A cart's bumper has a thin plastic skin in front of a flat steel frame. This piece joins them. y runs forward from the axle, z up from the floor.

- Frame: front face at y = 324, 320 mm wide, z 88 to 136, 4 mm thick; 4 mm holes at x = ±20 and ±122, z = 94, for 3.5 x 13 tapping screws from behind; two M5 screw heads, 8.5 mm across and 5 high, on the front face at x = ±80, z = 119
- Skin: 3 mm ABS, z 34 to 173. At z = 99 its inner face lies at y = 349.6 in the middle and 333 at x = ±160, and it also curves with height
- Four sonar sockets, 20 mm in diameter, come through the skin at x = ±32.5 and ±97.5, z = 72
- A knock can reach 400 N, the most that the cart can push
- The skin must not sag above or below the frame
- 40 a year

The skin curves both ways and the frame is flat, so the filler between them is awkward to machine. Printed in PA12 powder, it costs no more for the curve, and 40 a year justify no mould.

Its front follows the skin with a 0.15 mm gap for glue. The main rib fills the frame's width from z = 88 to 110, 6 mm above the sonar sockets. Five pockets run right through its height, so loose powder falls out. They leave a 3 mm back wall and at least 3 mm in front.

Four gussets, 8 mm thick, stand at x = ±65 and ±114, beside the sockets. They reach from z = 44 to 163 and back the skin above and below the frame.

At the frame's holes the rib is solid, with 2.7 mm pilot holes 11 mm deep for tapping screws. A knock at the frame's height thus passes as pressure into the steel, and the screws only hold the parts together.

A knock low on the skin asks for more. At z = 44, 400 N tips the rib about the frame's lower edge. The frame's four holes sit only 6 mm above that edge. Screws there alone would be pulled with 400 × 44 / 6 = 2900 N, most of it on the nearest one, which tears out of PA12 at roughly 1500 N. So each gusset also takes a screw of its own at z = 128, in the same kind of pilot hole. The pull then falls to 400 × 44 / 40 = 440 N, which one screw holds even if its gusset takes the whole knock. The gusset is more than twice as thick as the screw, enough for a boss.

The frame's designer is asked for four more 4 mm holes to suit, at x = ±65 and ±114, z = 128. The inner two screws are driven past the rods that the M5 screws hold, with a 200 mm blade.

The same knock sets the gussets' thickness. An outer one is 16.6 mm deep where it leaves the rib. If it were 4 mm thick, it would by itself bend at 96 MPa, twice the 48 MPa that PA12 bears; the glued skin would take only part of that. At 8 mm it would alone still bend at 48 MPa, with nothing to spare. Together with a strip of the glued skin 20 mm wide, its second moment of area is 7200 mm⁴ and its back edge lies 11.4 mm from the neutral line, so it bends at 400 × 44 × 11.4 / 7200 = 28 MPa. For that the glue along the gusset must hold 3 MPa in shear.

The model, in CadQuery:

```python
"""Bumper rib."""

import math
import cadquery as cq

BASE_W = 500
SIDE_RUN = 200  # the sides are straight this far ahead of and behind the axle
SHOULDER_R, FACET_ANGLE, FACET_L = 60, 22, 76
CORNER_R, CORNER_ANGLE = 75, 78
CROWN_R, CROWN_Z = 2400, 213  # the walls bulge; widest at CROWN_Z
SKIN = 3  # wall of the formed covers
BUMPER_TRAVEL = 15
HALF_W = BASE_W / 2
SIDES = (1, -1)  # right, left


def sin(degrees):
    return math.sin(math.radians(degrees))


def cos(degrees):
    return math.cos(math.radians(degrees))


def polar(r, degrees):
    return cq.Vector(r * cos(degrees), r * sin(degrees))


def zone(x0, x1, y0, y1, z0, z1):
    return cq.Workplane("XY", origin=(x0, y0, z0)).box(x1 - x0, y1 - y0, z1 - z0, centered=False)


SHOULDER = cq.Vector(HALF_W - SHOULDER_R, SIDE_RUN)  # centre of the first arc in the front right quarter of the base's plan


def end_arcs(facet):
    """The centres of the corner's arc and of the end's, and the end's radius, behind a facet of that length."""
    corner = SHOULDER + polar(SHOULDER_R - CORNER_R, FACET_ANGLE) + polar(facet, FACET_ANGLE + 90)
    r = CORNER_R + corner.x / cos(CORNER_ANGLE)
    return corner, corner - polar(r - CORNER_R, CORNER_ANGLE), r


def crown(z):
    """How far the base's wall lies in from its widest line."""
    return (z - CROWN_Z) ** 2 / (2 * CROWN_R)


def front_plan(inset, z):
    """The outline of the base's front end from above, at height z."""
    _, end_at, end_r = end_arcs(FACET_L)
    tip = end_at + polar(end_r - inset, CORNER_ANGLE)
    return (
        cq.Workplane("XY", origin=(0, 0, z))
        .moveTo(tip.x, 0)
        .lineTo(tip.x, tip.y)
        .threePointArc((0, end_at.y + end_r - inset), (-tip.x, tip.y))
        .lineTo(-tip.x, 0)
        .close()
        .val()
    )


def front_body(inset):
    """The crowned front end of the base, a little taller than its skins."""
    heights = (CROWN_Z - 210, CROWN_Z, CROWN_Z + 210)
    return cq.Workplane(obj=cq.Solid.makeLoft([front_plan(inset + crown(z), z) for z in heights]))


BLOCK_BOND = 0.15
NOSE_CUT = 300
FRAME_Y, FRAME_W, FRAME_T, FRAME_Z = NOSE_CUT + BUMPER_TRAVEL + 5, 320, 4, (88, 136)
RIB_Z, GUSSET_X, GUSSET_T, GUSSET_Z = (FRAME_Z[0], 110), (65, 114), 8, (44, 163)
RIB_HOLES = [(x, 94) for x in (-122, -20, 20, 122)]
RIB_HOLES += [(s * x, 128) for x in GUSSET_X for s in SIDES]  # into the gussets, against a knock low on the skin

back = FRAME_Y + FRAME_T
rib = zone(-FRAME_W / 2, FRAME_W / 2, back, 400, *RIB_Z)
for x, w, deep in ((0, 26, 18), (44, 34, 16), (-44, 34, 16), (89.5, 41, 10), (-89.5, 41, 10)):
    pocket = zone(x - w / 2, x + w / 2, back + 3, back + 3 + deep, *RIB_Z).edges("|Z").fillet(3)
    rib = rib.cut(pocket)
for x in [s * x for x in GUSSET_X for s in SIDES]:
    rib = rib.union(zone(x - GUSSET_T / 2, x + GUSSET_T / 2, back, 400, *GUSSET_Z))
rib = rib.intersect(front_body(SKIN + BLOCK_BOND))
rib = (
    rib.copyWorkplane(cq.Workplane("XZ", origin=(0, back, 0)))
    .pushPoints(RIB_HOLES)
    .hole(2.7, 11)
)

result = rib
```
